Two lift cylinders stand on a box beam between a pair of arms. This part is one of the beam's two broad walls.

- The arms' inside faces are 1,330 apart; the beam is welded to both.
- The box measures 200 x 150 outside, where the cylinders' lugs wrap round it. The two narrow walls are 30 thick, stand between the broad ones flush with their edges, and are cut to suit. They are bevelled for their welds.
- Each cylinder pushes with 263 kN, 225 from the nearer arm, on a line that passes 171 from the beam's axis.
- The load comes on with each lift, about every 20 minutes.
- Corners of the lugs are relieved by 12 where they pass the beam's edge.

The maker needs 24 a year.

Bending and twist settle the thickness. With the ends taken as hinged, each cylinder gives 263 kN x 225 mm = 59 kN m of bending, and 263 kN x 171 mm = 45 kN m of torque on the way to the arm. At 30 thick, matching the narrow walls, the closed box sees about 115 MPa at its corners and 45,000,000 / (2 x 170 x 120 x 30) = 37 MPa in shear. S355 carries that with room for repeated loading, and 30 mm also gives the lugs a stiff wall to be welded to.

The piece is flat bar, 200 x 30, sawn to 1,330, so only the length is cut. Its inside face stays plain, because the weld grooves are on the narrow walls. The two long outside edges are rounded at 12, and 18 of square edge remains beside the weld.

CAD program (CadQuery, mm):

```python
"""Foot flange."""

import cadquery as cq

OUTER_Y = 665
TUBE_W = 200
FOOT_T = 30
FOOT_R = 12

flange = (
    cq.Workplane("XY")
    .box(2 * OUTER_Y, TUBE_W, FOOT_T, centered=(True, True, False))
    .faces(">Z")
    .edges("|X")
    .fillet(FOOT_R)
)

result = flange
```
